- Renewable gripping face of a vise jaw, fixed or moving.
- Datum: the jaw's top edge and the gripping plane.
- Seat in the iron jaw: a flat 13 mm behind the gripping plane, and a ledge 20 mm below the top edge. The corner between them is not relieved.
- Two tapped M6 holes, 12 mm of thread, 31 mm each side of the middle and 10 mm below the top edge.
- The vise grips over a width of 127 mm; the iron behind is 124 mm wide.
- Two of these faces meet when the vise shuts, so nothing may stand out of the gripping plane.
- Load: up to 15.7 kN, sometimes on a small, hard piece of work; stray hammer blows from above.
- The owner changes it with a common key.
- 8,000 a year.

A small, hard workpiece would dent soft steel, so the insert is 42CrMo4, hardened to 45 to 55 HRC. It is milled to 127 x 20 x 13 mm from bright flat bar while soft, holes and serrations included.

Two M6 cap screws hold it. Their counterbores are 11 mm wide and leave 6 mm of steel, so the heads lie 1 mm below the gripping plane. An M6 x 16 then has 10 mm in the iron. The lower edge rests on the ledge, which takes blows in place of the screws. A 1 mm chamfer on the back of that edge clears the seat's corner.

The face has two sets of 120 degree grooves, 0.5 mm deep, crossed at 45 degrees each way. They leave diamonds with flat tops, 0.4 mm across, that hold against sliding up as well as sideways, and a pointed cutter makes them in straight passes.

CAD program (CadQuery, mm):

```python
"""Jaw insert. Its back on z = 0, the serrated face up; the jaw's top edge is at y = 10, the gripping plane at z = 13."""

from math import radians, tan
import cadquery as cq

JAW_W = 127
INSERT_T = 13
INSERT_H = 20
INSERT_PITCH = 62
INSERT_CHAMFER = 1
INSERT_CBORE, INSERT_FLOOR, M6_CLEAR, CBORE_R = 11, 6, 6.6, 0.5
SERRATIONS, SERRATION_PITCH, SERRATION_DEEP, SERRATION_ANGLE = 48, 3, 0.5, 120  # crossed grooves leave flat-topped diamonds

half = 2 * SERRATION_DEEP * tan(radians(SERRATION_ANGLE / 2))
groove = (
    cq.Workplane("XZ")
    .polyline([(0, -SERRATION_DEEP), (half, SERRATION_DEEP), (-half, SERRATION_DEEP)])
    .close()
    .extrude(INSERT_H, both=True)
)

insert = (
    cq.Workplane("XY")
    .box(JAW_W, INSERT_H, INSERT_T, centered=(True, True, False))
    .edges("|X and <Y and <Z")
    .chamfer(INSERT_CHAMFER)  # clears the ledge's corner
)
insert = (
    insert.union(cq.Workplane("XY")) if False else insert
)
insert = (
    insert.faces(">Z")
    .workplane(origin=(0, 0, INSERT_T))
    .pushPoints([(-INSERT_PITCH / 2, 0), (INSERT_PITCH / 2, 0)])
    .cboreHole(M6_CLEAR, INSERT_CBORE, INSERT_T - INSERT_FLOOR)
)
insert = (
    insert.edges("%CIRCLE")
    .edges(cq.selectors.RadiusNthSelector(-1))
    .edges("<Z")
    .fillet(CBORE_R)
)

for angle in (45, -45):
    turned = groove.val().rotate(cq.Vector(0, 0, 0), cq.Vector(0, 0, 1), angle)
    grooves = [
        turned.translate(cq.Vector((i - (SERRATIONS - 1) / 2) * SERRATION_PITCH, 0, INSERT_T))
        for i in range(SERRATIONS)
    ]
    insert = cq.Workplane(obj=insert.val().cut(*grooves))

result = insert
```
